Design the left end wall of an indoor switch box, 320 mm deep and 533 high. Datum: the box's lower front left outer corner; x right, y back, z up.

The 2 mm bottom (z 0 to 2), back (y 318 to 320) and top (z 531 to 533) lap over your part. The bottom has a front lip up to z 25. The top has a front strip, y 0 to 2, from z 438 up. Between them a cover seats on your part at y = 0.

All are held by 5.5 mm tapping screws at x 14: top and bottom at y 18, 112, 206 and 300; back at z 100 and 430; strip at z 492. The cover's are at x 12, z 46 and 410.

An M8 clamp bolt passes through at y 304, z 320. A hoist lifts half of 95 kg by an M10 thread at x 14, y 188, under the top. 1,500 a year.

The wall has to close the end, give every neighbour something to screw into and carry 466 N of lift. One sheet of 2 mm DC01, laser-cut and bent, does all three without a separate frame.

Flanges 26 mm wide turn inward on all four sides. At x 14 a screw's 4.4 mm pilot hole lies about 8 mm clear of the bend and 10 mm from the free edge, so bending doesn't distort it. The 11 mm lifting hole still has 4.5 mm to the bend.

The front flange is in two pieces, because its neighbours lie at two depths. From z 27 to 433 it is flush at y = 0 and seats the cover. From z 442 up it is set back 2 mm, behind the top's strip. The gap between them lets each be bent on its own.

The flanges stop at least 7 mm short of the box's corners, so they don't collide when folded. The lifting thread is a nut under the top flange, which pulls that flange up against the top panel.

The model, in FreeCAD:

```python
"""Left end wall."""

import FreeCAD as App
import Part
from FreeCAD import Vector

DEPTH, HEIGHT = 320, 533
WALL = 2
HEAVY = 4
FLANGE, CORNER = 26, 7                          # screwed flanges, and the gap at their corners
LIP, STRIP = 25, 438                            # lower and upper edge of the front opening
END_SCREW_Y, END_SCREW_PITCH = 18, 94
LIFT_Y, LIFT_THREAD = 188, 10                   # threads for eyebolts or hanger rods, over the centre of mass
PILOT = 4.4
M8_CLEAR = 9
SKIN = 1.5
UP, DOWN, FRONT, BACK, LEFT = Vector(0, 0, 1), Vector(0, 0, -1), Vector(0, -1, 0), Vector(0, 1, 0), Vector(-1, 0, 0)

INSIDE = DEPTH - WALL
END_X = 14
# Each place is a point and the way to the side of the screw's head.
LIFT_POINTS = [(Vector(END_X, LIFT_Y, HEIGHT), UP)]
BOTTOM_SCREWS = [(Vector(END_X, END_SCREW_Y + END_SCREW_PITCH * i, 0), DOWN) for i in range(4)]
BACK_SCREWS = [(Vector(END_X, DEPTH, z), BACK) for z in (100, 430)]
TOP_SCREWS = [(Vector(END_X, END_SCREW_Y + END_SCREW_PITCH * i, HEIGHT), UP) for i in range(4)]
STRIP_SCREWS = [(Vector(END_X, 0, 492), FRONT)]
COVER_SCREWS = [(Vector(12, -SKIN, z), FRONT) for z in (46, 410)]
CLAMP_BOLTS = [(Vector(-HEAVY, DEPTH - 16, 320), LEFT)]


def bent(points, t, along):
    """Sheet, t thick, on the inner side of a line with square bends, extruded by the vector along."""
    line = [Vector(*p) for p in points]
    ways = [(b - a).normalize() for a, b in zip(line, line[1:])]
    other = [line[0] + ways[1] * t]
    other += [p + (n - m) * t for p, m, n in zip(line[1:], ways, ways[1:])]
    other += [line[-1] - ways[-2] * t]
    sheet = Part.Face(Part.makePolygon(line + other[::-1] + line[:1])).extrude(along)
    for corners, radius in ((other[1:-1], t), (line[1:-1], 2 * t)):
        middles = [p + along * 0.5 for p in corners]
        edges = [e for e in sheet.Edges if any(e.CenterOfMass.distanceToPoint(m) < 0.01 for m in middles)]
        sheet = sheet.makeFillet(radius, edges)
    return sheet


def holes(d, places, depth=8):
    return [Part.makeCylinder(d / 2, depth, point, way * -1) for point, way in places]


ends = bent([(FLANGE, CORNER, HEIGHT - WALL), (0, CORNER, HEIGHT - WALL), (0, CORNER, WALL), (FLANGE, CORNER, WALL)],
            WALL, Vector(0, DEPTH - 2 * CORNER, 0))
back = bent([(FLANGE, INSIDE, CORNER), (0, INSIDE, CORNER), (0, FLANGE, CORNER)],
            WALL, Vector(0, 0, HEIGHT - 2 * CORNER))
front = bent([(0, FLANGE, LIP + 2), (0, 0, LIP + 2), (FLANGE, 0, LIP + 2)],
             WALL, Vector(0, 0, STRIP - 5 - (LIP + 2)))
strip = bent([(0, FLANGE, STRIP + 4), (0, WALL, STRIP + 4), (FLANGE, WALL, STRIP + 4)],
             WALL, Vector(0, 0, HEIGHT - CORNER - (STRIP + 4)))
wall = ends.multiFuse([back, front, strip]).removeSplitter()

wall = wall.cut(holes(PILOT, BOTTOM_SCREWS + BACK_SCREWS + TOP_SCREWS + STRIP_SCREWS + COVER_SCREWS)
                + holes(M8_CLEAR, CLAMP_BOLTS)
                + holes(LIFT_THREAD + 1, LIFT_POINTS))

result = wall
Part.show(result)
```
